A sprung drive wheel hangs on an arm that swings about a low pivot. The pin for that pivot is wanted, 90 a year.

- Two welded hangers hold it. They are 15 mm thick with reamed 22 mm holes, and nominally 158 mm apart inside; welding may bring them 6 mm closer or wider.
- Shims on both faces of each hanger take up that error, so the stack from outermost shim to outermost shim is always 194 mm. The pin must hold the stack together.
- The arm turns on two lined bushes, 22 mm bore and 25 long, whose middles lie about 26 mm inside the hangers' middles.
- Load: 7 kN with shocks, shared by both bushes; the arm swings a few degrees.
- It must come out sideways for service, near a dirty floor.

Because the shims keep the stack constant, one plain pin with fixed ends fits every frame. It is turned from 42CrMo4 and ground to 21.96 mm, a running fit in the lined bushes and a sliding fit in the hangers.

Each bush loads it with 3.5 kN, 26 mm from its support: 91 N m. Over a modulus of 1,040 mm³ that is 88 MPa, so strength is no concern. The alloy is there for its hard surface, since grit gets into a pivot this low.

Two circlip grooves, 21 mm in diameter and 1.3 wide, stand with their inner edges 194.4 mm apart, 0.4 more than the stack, so that both clips go in. With a clip off, the pin pushes straight out. It is 204.4 mm long, which leaves a shoulder of 3.7 mm outside each groove. Only the length between the grooves is hardened, so their thin edges stay tough. Both ends are chamfered by 1 mm to enter the bushes.

The part in FreeCAD (millimetres):

```python
"""Swing pin."""

import FreeCAD as App
import Part
from FreeCAD import Vector

HEAVY = 15
RUN = 0.04
PIVOT_D = 22
HANGER_Y = (-65, 93)
SHIM_T = 3
SWING_PLAY = 0.4
SWING_PIN_GRIP, SWING_GROOVE_D, SWING_GROOVE_W = HANGER_Y[1] - HANGER_Y[0] + 2 * (HEAVY + SHIM_T) + SWING_PLAY, 21, 1.3  # DIN 471, 22
SWING_PIN_L = SWING_PIN_GRIP + 10
SWING_GROOVES = [(SWING_PIN_L - SWING_PIN_GRIP) / 2 - SWING_GROOVE_W, (SWING_PIN_L + SWING_PIN_GRIP) / 2]


def groove(diameter, z, width):
    """A circlip's groove."""
    base = Vector(0, 0, z)
    return Part.makeCylinder(diameter / 2 + 3, width, base).cut(Part.makeCylinder(diameter / 2, width, base))


pin = Part.makeCylinder((PIVOT_D - RUN) / 2, SWING_PIN_L)
pin = pin.makeChamfer(1, [e for e in pin.Edges if isinstance(e.Curve, Part.Circle)])
for z in SWING_GROOVES:
    pin = pin.cut(groove(SWING_GROOVE_D, z, SWING_GROOVE_W))

result = pin
Part.show(result)
```
